- In a chiller, hot gas passes a strainer and then a metering valve that uses it for heating. This pipe joins the two.
- Position (0, 0, 0) is the end of the strainer's lower socket, which opens downward. With x to the left, y to the front and z up, the valve's socket ends at (-38, -82, -60) mm and opens toward +y.
- Both sockets are 8 mm deep, for 9.52 mm tube.
- Worst pressure 41.5 bar, with hot gas.
- The shop's bending tool for this tube has a 20 mm radius.
- Both joints are torch-brazed; the inside must stay clean, since grit would jam the valve.
- One per machine, 2,000 a year.

The awkward dimension is the 38 mm sideways step. Taking it with square bends would put two 20 mm radii into 38 mm, which does not fit. So the pipe drops, turns once through 90°, and runs diagonally for 48 mm. A second bend of about 52° then lines it up with the valve. That leaves 19 mm of straight tube between the bends for the tool to grip.

The end legs keep 40 and 42 mm straight, well beyond the 8 mm that enters each socket, so the tube is still round where the filler has to flow.

It is soft copper, 9.52 × 0.8 mm, bent from one piece. That leaves no joint along its length, but the torch would still raise oxide scale inside both ends, past the strainer's mesh, where nothing keeps it from the valve. So a trickle of dry nitrogen must flow through the pipe while both joints are brazed, and until they have cooled. At 4.15 MPa the wall carries 4.15 × 7.92 / 1.6 = 21 MPa.

CAD program (CadQuery, mm):

```python
"""Bypass pipe, drawn in the machine's coordinates.

The brief's (0, 0, 0), where the tube stops in the strainer's socket, lies at (-64, 150, 560); the axes point the same way.
"""

import cadquery as cq

SLAB_X = (-152, -118)
NEAR_Y = 46
LIQUID = (9.52, 0.8, 20)
VALVE_X = (SLAB_X[0], -102)
VALVE_Z = 500
VALVE_STUB = 22
STRAINER_Z = (560, 630)
TEE_X, LOOP = -64, (-8, 150)


def bent_tube(points, size):
    d, wall, radius = size
    points = [cq.Vector(*p) for p in points]
    path = cq.Wire.makePolygon(points).fillet(radius)
    return (
        cq.Workplane(cq.Plane(origin=points[0], normal=points[1] - points[0]))
        .circle(d / 2)
        .circle(d / 2 - wall)
        .sweep(path)
    )


BYPASS = [
    (TEE_X, LOOP[1], STRAINER_Z[0]),
    (TEE_X, LOOP[1], VALVE_Z),
    (VALVE_X[1], 120, VALVE_Z),
    (VALVE_X[1], NEAR_Y + VALVE_STUB, VALVE_Z),
]

result = bent_tube(BYPASS, LIQUID)
```
